This is the upper side plate of a subsea arm's main link. It holds four cross pins in place through flanged steel bushes and has a steel frame clamped on its outside. The arm's weight in water matters, so keep this plate as close to neutral as you can.

From the shoulder pin, x toward the elbow, the bushes sit at (0, 0), (58, 98) and (227, 0), with 26 mm bodies and 40 mm flanges 4 mm thick. A fourth at (176, −1) has an 18 mm body and a 26 mm flange 10 mm thick. All are 15 mm long, press in from the inside and end flush on both faces. Their bodies and flanges are turned 0.08 mm over these diameters for the press fit. A hose clamp is held under the plate by one M5 screw at (88, −2), which enters 8 mm.

A cylinder loads a pin with up to 2.45 kN at this plate. Sea water, 5 °C at depth, 60 a year.

Neutral weight points to polythene: HDPE is slightly lighter than sea water, while the same plate in aluminium would hang as dead load. The question is whether it bears the pins. The small bush has the least area, 26 × 10 + 18 × 5 = 350 mm², so 2.45 kN presses with 7 MPa. That is well below what HDPE yields at.

The bushes must end flush, so the thickness has to be 15 mm, truer than sheet comes. I mill both faces, and cut the outline and seats on the same machine. Each seat is counterbored from the inside, which traps the bush's flange between plate and pin.

The outline wraps the four seats, with a radius of 25 mm at three of them. That leaves 5 mm round the 40 mm flanges. Round the fourth it swells to 49 mm. The M5 thread is 10.2 mm deep and stays blind, so nothing breaks the face under the frame. The outline's edges are broken by 0.5 mm.

The model, in CadQuery:

```python
"""Side plate."""

import math
import cadquery as cq

EDGE = 0.5  # chamfer on the milled blocks and plates
POINT = 140  # drill point angle
PITCH = {4: 0.7, 5: 0.8, 6: 1, 8: 1.25, 10: 1.5}
HOSE_SCREW_THREAD = 10.2
LINK_L = 227
APEX, FOURTH = (58, 98), (176, -1)
SIDE_T = 15
SIDE_R, SIDE_BULGE_R = 25, 49
SEAT_SIZES, SMALL_SEAT_SIZES = (26, 40, 4), (18, 26, 10)  # a seat bush's body, its flange and the flange's thickness
SEATS = {(0, 0): SEAT_SIZES, APEX: SEAT_SIZES, (LINK_L, 0): SEAT_SIZES, FOURTH: SMALL_SEAT_SIZES}
CLAMP_AT = (88, -2)


def point_length(d):
    return d / 2 / math.tan(math.radians(POINT / 2))


def hole(*stages, lead=0.3, point=False):
    """A stepped hole that goes up from z = 0; a stage is (diameter, depth)."""
    r = stages[0][0] / 2
    wall, z = [(r + lead, 0)], lead
    for d, depth in stages:
        wall += [(d / 2, z), (d / 2, depth)]
        z = depth
    tip = z + point * point_length(stages[-1][0])
    return cq.Workplane("XZ").polyline([(0, 0), *wall, (0, tip)]).close().revolve(360, (0, 0), (0, 1))


def pilot_depth(d, depth):
    return depth + 3 * PITCH[d]


def tapped(d, depth):
    """A blind tapped hole with its pilot."""
    return hole((d, depth), (tap_drill(d), pilot_depth(d, depth)), point=True)


def tap_drill(d):
    return {8: 6.8}.get(d, d - PITCH[d])


def tangents(*circles):
    """Outline round circles (x, y, r) given anticlockwise."""
    touch = []
    for (x0, y0, r0), (x1, y1, r1) in zip(circles, circles[1:] + circles[:1]):
        touch.append(math.atan2(y1 - y0, x1 - x0) - math.acos((r0 - r1) / math.hypot(x1 - x0, y1 - y0)))

    def on(circle, angle):
        return (circle[0] + circle[2] * math.cos(angle), circle[1] + circle[2] * math.sin(angle))

    outline = cq.Workplane("XY").moveTo(*on(circles[0], touch[-1]))
    for k, circle in enumerate(circles):
        a, b = touch[k - 1], touch[k]
        outline = outline.threePointArc(on(circle, a + (b - a) % math.tau / 2), on(circle, b))
        if k < len(circles) - 1:
            outline = outline.lineTo(*on(circles[k + 1], b))
    return outline.close()


def side_outline():
    return tangents((0, 0, SIDE_R), (*FOURTH, SIDE_BULGE_R), (LINK_L, 0, SIDE_R), (*APEX, SIDE_R))


def side_plate():
    """z = 0 is the inner face. Both faces are milled, so that the plate is as thick as its bushes are long."""
    plate = side_outline().extrude(SIDE_T).faces("|Z").edges().chamfer(EDGE)
    for place, (d, flange_d, flange_t) in SEATS.items():
        plate = plate.cut(hole((flange_d, flange_t), (d, SIDE_T)).translate((*place, 0)))
    return plate


result = side_plate().cut(tapped(5, HOSE_SCREW_THREAD).translate((*CLAMP_AT, 0)))
```
